A piezo bender turns through less than one degree each way. This arm enlarges that into ±0.5 mm at a small plate glued under its tip.

- Datum: the middle of the tip's end face; z up, x along the stroke, outward positive.
- The upper end is cemented into an acrylic clamp. Its groove is 4.15 mm wide across the stroke, with a floor at z = 35.4 and a depth of 0.7 mm. An end stop lies at x = +2, and the groove is open inward.
- The plate lies 0.3 mm below the tip, from x = −3.1 to −0.3, and is at least 3.9 mm wide. Adhesive fills the gap.
- Side force at the tip: 65 mN along the stroke.
- Seen from the tip, the bender's stiffness is 0.6 N/mm. The arm should be at least four times stiffer.
- At most 0.7 g, as it reverses within 40 ms.
- Four tips in one instrument must hang level.
- 20 a year, for indoor use.

Stiffness along the stroke against moving mass decides this bar. It is cut from 4 mm acrylic sheet with the sheet's thickness along the stroke. With a mean width of 3.1 mm and 34.7 mm free, it bends at about 3.5 N/mm, nearly six times the bender's stiffness. The same bar from 2 mm sheet would be eight times softer and fail the requirement.

The width tapers from 4 mm at the clamp to 2.2 mm at the tip, where mass costs most and the bending moment is smallest. The bar weighs about 0.5 g. At the tip, 1.7 × 2.2 mm overlaps the plate for the adhesive.

The laser leaves fine ribs on the two tapered faces, which do no harm there. The upper end is milled square and to length, since that face sets the arm's direction and the tip's level. Its edges have 0.3 mm chamfers to enter the groove.

CAD program (build123d, mm):

```python
"""Extension. Tip at the origin. The sheet's thickness lies along the stroke, so the wide faces are the ribbed cut."""

from build123d import *

DRIVE_L = 54.5  # top of the bender to tip of the extension
EXTENSION_T, EXTENSION_TIP_W = 4, 2.2
EXTENSION_TOP_W = 4
RIB_PITCH, RIB_DEPTH = 0.25, 0.04  # the fine ribs across its two cut faces
BENDER_L = 18
CLAMP_H = 5.3
SLOT_DEPTH = 3.5
GROOVE_DEPTH = 0.7
LEAD_IN = 0.3
HOLDER_H = 11
HOLDER_ABOVE = 6.5  # its top, above the bender's
PIVOT_DOWN = (HOLDER_H - HOLDER_ABOVE + BENDER_L - SLOT_DEPTH) / 2  # a bender turns its tip about the middle of its free length
LEVER = DRIVE_L - PIVOT_DOWN
CLAMP_DOWN = BENDER_L - SLOT_DEPTH - PIVOT_DOWN
EXTENSION_L = LEVER - CLAMP_DOWN - CLAMP_H + GROOVE_DEPTH

tip, top = Vector(EXTENSION_TIP_W / 2, 0), Vector(EXTENSION_TOP_W / 2, EXTENSION_L)
rib = (top - tip).normalized() * RIB_PITCH
ribs = int((EXTENSION_L - GROOVE_DEPTH) / RIB_PITCH)
with BuildPart() as extension:
    with BuildSketch(Plane.YZ):
        with BuildLine():
            Line((0, 0), tip)
            for k in range(ribs):
                SagittaArc(tip + rib * k, tip + rib * (k + 1), RIB_DEPTH)
            Polyline(tip + rib * ribs, top, (0, EXTENSION_L))
            mirror(about=Plane.YZ)
        make_face()
    extrude(amount=EXTENSION_T / 2, both=True)
    chamfer(extension.edges().group_by(Axis.Z)[-1], LEAD_IN)

result = extension.part
```
